A deburring tool's shaft slides and tilts in an open front, and dry metal chips must not get past it. Design the flexible seal. Stations run rearward from the housing's front face.

- Shaft: 13.99 mm, sliding 8 mm, tilting 5.5° any way about station 12.
- Tilting tube round the shaft: nose from station 3.5, with a 24 mm ridge up to 5, then a 23.2 mm groove up to 7. A 25.5 mm garter spring at 5.9 may hold the seal there.
- Fixed carrier: groove from 51.6 to 55.6 mm diameter, floor at station 3.4. The lip inside it has a 50 mm bore and comes forward only to station 2. A flat ring with a 53.6 mm bore closes it at 1.2.
- A 42.3 mm collar on the shaft comes in to station 0.5.
- Behind, a swinging ring comes forward to station 4.7 at radius 24.
- Greased parts inside; 400 a year.

Nitrile stands the grease and stretches over the tube's nose, and moulding is the way to a thin lipped membrane. The mould parts at the front face. Neck and bead are plain, so the piece draws straight out.

The web is 1 mm thick. Its bore is 0.4 mm smaller than the shaft and wipes it. The outer rim carries a bead 1.6 mm wide and 2.6 mm high. In the 2.2 mm deep groove the closing ring squeezes it by 15 %, and the groove's inner lip stops it from pulling out.

The neck's 22.6 mm bore grips the 23.2 mm groove, with the garter spring drawing it in behind the ridge. Shaft and neck then tilt together, so the lip isn't dragged sideways.

The middle is dished by 1.5 mm. That leaves the collar 2 mm at full stroke with the shaft straight. At full tilt as well, the collar's edge just meets the web, which can give way.

CAD program (build123d, mm):

```python
"""Boot. A dished membrane: its bead is held under the front ring, its bore wipes the shaft, its neck grips the tube's nose.

Z runs rearward from the boot's own front face, which lies at station 1.
"""

from build123d import *

LEAD = 0.5
BOOT_D = 55.5
BOOT_T = 1
BOOT_DISH = 1.5
BOOT_DISH_D = 44.6
WIPER_GRIP = 0.4
BOOT_NECK_D, BOOT_NECK_BORE, BOOT_MOUTH_D, BOOT_H = 26, 22.6, 24, 5.8  # a plain neck, with no undercut to mould
BEAD_W = 1.6
BEAD_H = 2.6
CARRIER_BORE = 50
SHAFT_D = 13.99
BOOT_FRONT = [(SHAFT_D - WIPER_GRIP, BOOT_DISH), (BOOT_DISH_D, BOOT_DISH), (CARRIER_BORE - 1, 0), (BOOT_D, 0)]


def half_section(outside, inside=None):
    """Sketch to revolve about Z, between two lists of (diameter, height) that run the same way, here from bore to rim."""
    inside = inside or [(0, outside[0][1]), (0, outside[-1][1])]
    with BuildSketch(Plane.XZ) as section:
        Polygon(*[(d / 2, z) for d, z in outside + inside[::-1]], align=None)
    return section.sketch


back, bead_d = BOOT_DISH + BOOT_T, BOOT_D - 2 * BEAD_W
rear = [(BOOT_D, BEAD_H), (bead_d, BEAD_H), (bead_d, BOOT_T), (CARRIER_BORE - LEAD, BOOT_T), (BOOT_DISH_D + LEAD, back),
        (BOOT_NECK_D, back), (BOOT_NECK_D, BOOT_H), (BOOT_MOUTH_D, BOOT_H), (BOOT_NECK_BORE, BOOT_H - 0.8), (BOOT_NECK_BORE, back), (SHAFT_D - WIPER_GRIP, back)]
with BuildPart() as boot:
    revolve(half_section(BOOT_FRONT, rear[::-1]), axis=Axis.Z)

result = boot.part
```
